This is the turning face of a welding robot's wrist, to which the torch mount is fixed and through whose 46 mm bore the torch cable runs. With the front bearing's front face as zero and forward as plus, a pair of 60 × 78 × 10 mm angular contact bearings lies at -20 to 0, the driving ring gear's spigot ends inside them at -17 and sends six M3 screws 9 mm further on a 53 mm circle, a 70 × 82 × 6 seal runs at +1.5 to +7.5, and the tool face is at +15, with a 70 mm pilot, six M4 threads on a 56 mm circle and a 4 mm dowel between two of them. A zeroing gauge needs a 2.5 mm pin hole in the rim at +10.5, 120° clockwise from the dowel as seen from the front; loads reach 43 N m of tilting and 30 N m of twist among spatter and dust, and 3,000 are needed a year.

Bearing seat, seal track and tool pilot must run true to each other, so the flange is turned from tube. C45 suits the small threads, and nickel plating protects the exposed face. Untreated, at about 200 HB, it is too soft for a seal lip among dust, which wants at least 55 HRC: the seal track must be induction-hardened to that, ground, and masked from the plating, since nickel is softer.

A 60 mm spigot enters the bearings and ends 1 mm short of the gear. The six M3 screws thus clamp the two inner rings between gear and flange, and a 65 mm shoulder bears on the front one. The gap has to be that wide: the inner rings of matched bearings of this size may each be 0.38 mm narrow, 0.76 mm for the two. Across a gap of 0.2 mm, gear and flange would then meet and leave the rings 0.56 mm loose; 1 mm still leaves 0.24 mm between them. Ahead of the shoulder, one 70 mm diameter serves both as seal track and as tool pilot.

Tilting puts 4 × 43 / (6 × 0.056) = 510 N on the worst M4, a light load for that screw. The M3 holes enter 11 mm from the back and the M4 holes 10 mm from the front. In a flange 31 mm long they end 10 mm apart, so their angles need not be matched.

The part in FreeCAD (millimetres):

```python
"""Tool flange. z runs forward from the wrist's pivot axis; the front bearing's front face, the brief's zero, is at z = 85."""

import math

import FreeCAD as App
import Part
from FreeCAD import Vector

WRIST = 100  # from the wrist's pivot axis to the tool face
WAYS = {"-Y": Vector(0, -1, 0), "+Z": Vector(0, 0, 1), "-Z": Vector(0, 0, -1)}


def polar(radius, angle):
    return radius * math.cos(math.radians(angle)), radius * math.sin(math.radians(angle))


def circle_of(diameter, count, start=0):
    return [polar(diameter / 2, start + 360 * k / count) for k in range(count)]


def spots(points, height):
    return [Vector(x, y, height) for x, y in points]


ZERO_HOLE = (2.5, 3)  # a pair across each joint takes the two pins of the mastering gauge when the joint stands at zero
PITCH = {3: 0.5, 4: 0.7, 5: 0.8, 6: 1, 8: 1.25, 10: 1.5, 12: 1.75, 16: 2}
HOUSING_FACE = 85
TOOL_BORE = 46
# a turned piece: start, outside, inside, edge, with (diameter, up to z) for each step
TOOL_FLANGE = (69, [(60, HOUSING_FACE), (65, 86), (70, WRIST)], [(TOOL_BORE, WRIST)], 0.4)  # 1 short of the gear, to clamp narrow inner rings too
J6_RING_SCREWS = circle_of(53, 6)
FLANGE_ZERO = Vector(0, -35, 95.5)
TOOL_SCREWS, TOOL_DOWEL = circle_of(56, 6), polar(28, 30)  # the tool face: a 70 pilot, six M4 on a 56 circle and a 4 mm dowel


def contour(start, steps, edge, sense):
    """(radius, z) along turned steps, outside (sense 1) or inside (-1), with a chamfer on each corner that stands out."""
    points, low = [], start
    for k, (diameter, high) in enumerate(steps):
        before, after = (sense * (diameter - steps[j][0]) / 2 if 0 <= j < len(steps) else 9 for j in (k - 1, k + 1))
        first, last = (min(edge, round(rise / 2, 2)) for rise in (before, after))
        points += [(diameter / 2 - sense * first, low), (diameter / 2, low + first)] if before > 0 else [(diameter / 2, low)]
        points += [(diameter / 2, high - last), (diameter / 2 - sense * last, high)] if after > 0 else [(diameter / 2, high)]
        low = high
    return points


def half_section(start, outside, inside, edge):
    """The face of a turned piece, to be revolved about z."""
    points = contour(start, outside, edge, 1) + contour(start, inside, edge, -1)[::-1]
    corners = [Vector(r, 0, z) for r, z in points]
    return Part.Face(Part.makePolygon(corners + corners[:1]))


def holes(body, places, way, diameter, depth, above=0):
    """Cuts plain holes under the places on a face that looks that way, and clears the room above them."""
    out = WAYS[way]
    return body.cut([Part.makeCylinder(diameter / 2, depth + above, place + out * above, out * -1) for place in places])


def tapped(body, places, way, thread, engaged):
    """Cuts blind threads for screws that go in so far."""
    return holes(body, places, way, thread, math.ceil(engaged + 3.3 * PITCH[thread]), 1)


flange = half_section(*TOOL_FLANGE).revolve(Vector(0, 0, 0), Vector(0, 0, 1), 360)
flange = tapped(flange, spots(J6_RING_SCREWS, TOOL_FLANGE[0]), "-Z", 3, 9)
flange = tapped(flange, spots(TOOL_SCREWS, WRIST), "+Z", 4, 7)
flange = holes(flange, spots([TOOL_DOWEL], WRIST), "+Z", 4.02, 7)
flange = holes(flange, [FLANGE_ZERO], "-Y", *ZERO_HOLE, 1)

result = flange
Part.show(result)
```
